- Hollow shaft of a robot joint's motor. It drives a strain wave gear and carries a holding brake. 3,030 rpm, 0.8 N m peak, up to 64 N of thrust either way.
- Positions run from the front end, in mm:
  - 0 to 5: ball bearing, bore 15, sliding fit in its housing
  - 5 to 13: wave generator, bore 16.2, with a driving flat 7.615 from the axis
  - 32 to 36: lip seal for an 18 mm shaft, slid on from the front
  - 40.5 to 60.5: bonded rotor, bore 33, slid on from the front
  - 65.1 to 70: brake linings (24 across), star, washer and spring, bores from 17.1; the washer at 67.6 has a flat 7.65 from the axis
  - 70 to 71.1: spring seat, bore 15.04
  - 71.1 to 76.1: ball bearing, bore 15
  - to 80.1: encoder ring, centred on the journal by a plain 15.04 bore up to 78.1, then screwed on M15 × 0.5
- An 11 mm tube stands inside, turning slowly.
- Gear grease at the front. 4,000 a year.

Everything slides on from one end or the other, so the diameters step up from both ends to a 37 mm collar, against which the rotor seats. I turn it from C45, mill two flats and grind the seats.

The 12 mm bore clears the inner tube by 0.5 mm all round. That leaves 1.5 mm of wall under the bearings and 1.6 mm behind the wave generator's flat, where 0.8 N m gives only about 2 MPa of shear.

The bearing journals are 15.01 mm. The wave generator's seat is 16.21 mm, a light press, so a flat 7.6 mm from the axis carries its torque. A second flat at the same distance keys the brake washer. Only the last 2.5 mm at the rear get the M15 × 0.5 thread, which is drawn plain; the journal before it stays ground and centres the encoder ring.

The seal's lip would tear on a square edge. It first meets a 15° cone, 1.5 mm long, that leads up to the 18 mm land. Plain C45 would be too soft there: it has about 200 HB and the lip needs at least 45 HRC, or it wears a groove and lets grease through toward the brake. So the land is induction hardened to that from 31 to 37 mm, about 1 mm deep in its 3 mm wall, then ground without feed. The rear hub ends at 70 mm, so the spring seat clamps against it and fixes the spring's height.

The part in FreeCAD (millimetres):

```python
"""Large motor shaft. Its front end lies at z = -1.5, so a position from that end is z + 1.5."""

import FreeCAD as App
import Part
from FreeCAD import Vector

FIT = 0.015
LEAD_IN = 0.4
WEB = 5
BEARING_BORE_R = 7.5
BEARING_W = 5
SHAFT_GRIP = 0.005
JOURNAL_R = BEARING_BORE_R + SHAFT_GRIP
CAM_SEAT_R, CAM_FLAT, HUB_R, SHAFT_BORE_R = 8.1, 7.6, 8.5, 6
SEAL_BORE_R = 9
CAM_LEAD_IN, SEAL_LEAD_IN = (0.2, 0.6), (0.4, 1.5)  # on the radius, along; the seal's lip clears every square edge and first meets its 15 degree cone
Z_BEARING, Z_SPLINE, HAT_T = -1.5, 4, 2  # front bearing, circular spline, flexspline flange
WASHER_T = 0.8
LINING_T = 0.5
CLUTCH_R = 12
CLUTCH_FITTED = 1.6
SPRING_SEAT_H = 1.1
STAR_T = 1.5
PLATE_T = 6

# The large joint. z runs from the barrel's output end to the cap, and the port looks along +x.
spline_w = 6.5
roller_w = 18
rotor_bore_r = 16.5
stack = 16
overhang = 4.5

collar_r = max(CLUTCH_R, rotor_bore_r + 2)
z_roller = Z_SPLINE + spline_w
z_hat = z_roller + roller_w
z_seat = z_hat + HAT_T
z_web = z_seat + WEB
z_stack = z_web + 1 + overhang
z_collar = z_stack + stack + 2
z_leads = z_stack + stack + overhang
z_star = z_leads + 2.6
z_washer = z_star + STAR_T + LINING_T
z_spring = z_washer + WASHER_T
z_hub = z_spring + CLUTCH_FITTED
z_plate = z_hub + SPRING_SEAT_H
z_deck = z_plate + PLATE_T


def turned(points):
    outline = [Vector(r, 0, z) for r, z in points]
    face = Part.Face(Part.makePolygon(outline + outline[:1]))
    return face.revolve(Vector(0, 0, 0), Vector(0, 0, 1), 360)


def lead_in(radius, z, size):
    return [(radius - size[0], z), (radius, z + size[1])]


def motor_shaft_lines():
    """From each end up to the collar."""
    hub, land, seat, cam = HUB_R - FIT, SEAL_BORE_R - FIT, rotor_bore_r - FIT, CAM_SEAT_R + SHAFT_GRIP
    start, shoulder, rotor, end = Z_BEARING + BEARING_W, z_roller + 1, z_stack - 2, z_deck + 3
    front = [(JOURNAL_R - 0.3, Z_BEARING), (JOURNAL_R, Z_BEARING + 0.3), (JOURNAL_R, start)]
    front += [*lead_in(cam, start, CAM_LEAD_IN), (cam, shoulder), *lead_in(land, shoulder, SEAL_LEAD_IN)]
    # for the seal's lip, the land is induction hardened to at least 45 HRC from 31 to 37 mm behind the front end, then ground without feed
    front += [(land, rotor), (seat - LEAD_IN, rotor), (seat, rotor + LEAD_IN), (seat, z_collar), (collar_r, z_collar)]
    rear = [(JOURNAL_R - 0.3, end), (JOURNAL_R, end - 0.3), (JOURNAL_R, z_hub), (hub - 0.3, z_hub), (hub, z_hub - 0.3)]
    rear += [(hub, z_star - LINING_T), (CLUTCH_R, z_star - LINING_T), (CLUTCH_R, z_collar + 2), (collar_r, z_collar + 2)]
    return front, rear


front, rear = motor_shaft_lines()
shaft = turned([(SHAFT_BORE_R, Z_BEARING), *front, *rear[::-1], (SHAFT_BORE_R, rear[0][1])])

# drives the wave generator
shaft = shaft.cut(Part.makeBox(2, 10, z_roller, Vector(CAM_FLAT, -5, 1)))
# and the brake's washer
shaft = shaft.cut(Part.makeBox(2, 10, BEARING_W, Vector(CAM_FLAT, -5, z_star + STAR_T)))

result = shaft
Part.show(result)
```
